- One half of the strap that keeps a harness's two shoulder straps together across a child's chest.
- Datum: the middle of the chest.
- Outer end: sewn to the shoulder strap's webbing, 108 mm from the middle. A small slider, made for 20 mm webbing, sits 14 mm in from there.
- Inner end: goes round a 4 mm bar in a side-release buckle. The bar lies 18.5 mm from the middle, and the buckle takes 20 mm webbing.
- The therapist must be able to lengthen each half by 30 mm for a bigger child, without tools.
- Load: at worst the whole child leaning into it, 350 N.
- It is washed with the harness.
- 100 a year.

The buckle and the slider both take 20 mm webbing, so the strap is a plain length of it in nylon, 2 mm thick. 350 N over 20 × 2 mm is about 9 MPa, far below what nylon webbing bears, and it can be washed.

From the seam to the buckle's bar it runs 89.5 mm. It then turns round the bar and comes back on itself for 55 mm. That free end is the adjustment: letting out 30 mm still leaves 25 mm to grip and to hold in the buckle, where the pull locks the webbing.

The whole piece is about 153 mm long in the flat. It has no holes and no shaped ends, only rounded corners that thread easily. A laser cuts it and seals the ends in the same pass, so they don't fray in the wash.

The model, in CadQuery:

```python
"""Chest strap. x runs from its outer end toward the middle of the chest, which lies at x = 108; z points away from the chest."""

import cadquery as cq

WEB_T = 2
BAR_D = 4
BAR_IN = 4.5
CHEST_BUCKLE = (46, 26, 8)
CHEST_X = 108
WIDTH = 20
RETURN_LEG = 55
CORNER_R = 2

bar_x = CHEST_BUCKLE[0] / 2 - BAR_IN
fold_x = CHEST_X - bar_x
end_x = fold_x - RETURN_LEG
inner_r = BAR_D / 2
outer_r = inner_r + WEB_T
top = 2 * outer_r

# The strap's side view, folded back around the buckle's bar
result = (
    cq.Workplane("XZ")
    .moveTo(0, 0)
    .lineTo(fold_x, 0)
    .threePointArc((fold_x + outer_r, outer_r), (fold_x, top))
    .lineTo(end_x, top)
    .lineTo(end_x, top - WEB_T)
    .lineTo(fold_x, top - WEB_T)
    .threePointArc((fold_x + inner_r, outer_r), (fold_x, WEB_T))
    .lineTo(0, WEB_T)
    .close()
    .extrude(WIDTH / 2, both=True)
    # Rounded corners at both ends of the strip
    .edges("|Z")
    .fillet(CORNER_R)
)
```
